Below a drone's sealed atomizer motor, liquid has to reach a spinning disc evenly all round. Datum is the flat end of the motor's 24.4 mm stalk (z = 0, down is negative, in mm): a 4 mm shaft comes out in the middle between two M2.5 screws at y = ±8, and carries a disc 53 across with its upper face at z = −13.2 and a 7.6 mm hub that rises to z = −7. Up to 1 litre a minute arrives through an M5 hose fitting that points up at x = −17, close beside the stalk; the disc turns at up to 16,000 rpm, the liquid is pesticide or fertiliser, and 12,000 parts are needed a year.

The part is a shallow bell, 58 mm across and 11 mm high without its feed boss and collar, that covers the disc and holds the liquid's channel. Glass-filled nylon keeps the bore true and holds threads; the body is moulded, and the feed is drilled and tapped afterwards.

The fitting screws into a boss at x = −17. From there a 2.5 mm cross bore at z = −4 leads to a central collar. It is drilled from the rim side, and its outer end is tapped M3 for a plug. The liquid enters the collar above the disc's hub and leaves through a ring gap of 0.4 mm round it, so it lands evenly on the disc. The collar ends 1 mm above the disc's face.

The rim stops 2.2 mm above that face, so the spray flies out freely underneath. The top wall is 2 mm thick. Two screws through it clamp shroud, stalk and motor together. Its 4.6 mm hole leaves a small gap round the shaft, so the motor's own seal must stop what creeps up there.

The part in CadQuery (millimetres):

```python
"""Shroud. The stalk's flat end, z = 0 in the brief, lies at z = -83 here; x, y and the way up are the same."""

import math
import cadquery as cq

SIDES = (-1, 1)  # toward -y, toward +y
CLEAR = {2.2: 2.5, 2.5: 2.9, 2.9: 3.3, 3: 3.4, 4: 4.5, 4.2: 4.6, 5: 5.5}  # clearance holes by screw
STALK_END = -83
FEED_X = -17
FEED_TOP = -79
FEED_Z, FEED_BORE, FEED_PLUG_X, FEED_TAP, FEED_RING = -87, 2.5, -24.5, 4.8, (11, 8.4)
SHROUD_D, SHROUD_RIM = 58, -94
SPIN_SCREW_Y = 8
SPIN_SHAFT = 4
DISC_FACE = -96.2


def tan(degrees):
    return math.tan(math.radians(degrees))


def prism(length, width, radius, x, start, end, draft):
    """A rounded oblong raised from start to end, narrowing by the draft angle."""
    by = abs(end - start) * tan(draft)
    foot = cq.Sketch().rect(length, width).vertices().fillet(radius)
    head = cq.Sketch().rect(length - 2 * by, width - 2 * by).vertices().fillet(radius - by)
    return (
        cq.Workplane("XY", origin=(x, 0, start))
        .placeSketch(foot, head.moved(cq.Location((0, 0, end - start))))
        .loft(ruled=True)
    )


def turned(profile):
    """A profile of (radius, z) revolved about z."""
    return cq.Workplane("XZ").polyline(profile).close().revolve(360, (0, 0, 0), (0, 1, 0))


def peg(d, start, end, draft, x=0):
    """A round boss or hole, d across at start and narrowing toward end by the draft angle."""
    length = abs(end - start)
    cone = cq.Solid.makeCone(
        d / 2, d / 2 - length * tan(draft), length, cq.Vector(x, 0, start), cq.Vector(0, 0, end - start)
    )
    return cq.Workplane(obj=cone)


SPIN_SCREWS = [(0, s * SPIN_SCREW_Y) for s in SIDES]


def shroud_room():
    """A cross bore leads the liquid into a collar, and it leaves all round the disc's hub through a gap of 0.4."""
    under = [
        (0, STALK_END - 2),
        (12.4, STALK_END - 2),
        (SHROUD_D / 2 - 1.9, SHROUD_RIM + 1.6),
        (SHROUD_D / 2 - 1.8, SHROUD_RIM),
        (SHROUD_D / 2 - 1.8, DISC_FACE),
        (0, DISC_FACE),
    ]
    return (
        turned(under)
        .edges(cq.selectors.RadiusNthSelector(1)).fillet(0.6)
        .faces(">Z").edges().fillet(2)
        .cut(peg(FEED_RING[0] - 0.2, DISC_FACE + 1, STALK_END, -0.6))
        .cut(peg(7.6, FEED_Z - 2.6, STALK_END, -1, FEED_X))
        .cut(prism(-FEED_PLUG_X, 5, 1, FEED_PLUG_X / 2, FEED_Z - 2.6, STALK_END, -1))
        .union(peg(FEED_RING[1], DISC_FACE, STALK_END - 2, 0.6))
    )


def feed_well():
    return peg(4, FEED_TOP, FEED_Z - 0.4, 1, FEED_X)


drilled = True

shroud = (
    turned([
        (0, SHROUD_RIM),
        (SHROUD_D / 2, SHROUD_RIM),
        (SHROUD_D / 2 - 0.2, SHROUD_RIM + 3),
        (12.8, STALK_END),
        (0, STALK_END),
    ])
    .edges(cq.selectors.RadiusNthSelector(1)).fillet(2)
)
collar = (
    cq.Workplane("XY", origin=(0, 0, SHROUD_RIM))
    .circle(FEED_RING[0] / 2 + 1)
    .extrude(DISC_FACE + 0.5 - SHROUD_RIM)
)
shroud = (
    shroud.union(collar)
    .union(peg(8.2, FEED_TOP, SHROUD_RIM + 3, -1, FEED_X))
    .union(prism(6, 5.6, 1, FEED_PLUG_X + 3, FEED_Z + 2.8, SHROUD_RIM + 3, -1))
    .cut(shroud_room())
    .cut(feed_well())
)

spin_holes = (
    cq.Workplane("XY", origin=(0, 0, STALK_END - 2))
    .circle((SPIN_SHAFT + 0.6) / 2)
    .pushPoints(SPIN_SCREWS)
    .circle(CLEAR[2.5] / 2)
    .extrude(2)
)
shroud = shroud.cut(spin_holes)

if drilled:
    feed = cq.Workplane("XY", origin=(FEED_X, 0, FEED_TOP))
    cross = cq.Workplane("YZ", origin=(FEED_PLUG_X - 1, 0, FEED_Z))
    shroud = (
        shroud.cut(feed.circle(5 / 2).extrude(-FEED_TAP))
        .cut(feed.circle(4.2 / 2).extrude(FEED_Z + 1 - FEED_TOP))
        .cut(cross.circle(FEED_BORE / 2).extrude(1 - FEED_PLUG_X))
        .cut(cross.circle(3 / 2).extrude(5))
    )

result = shroud
```
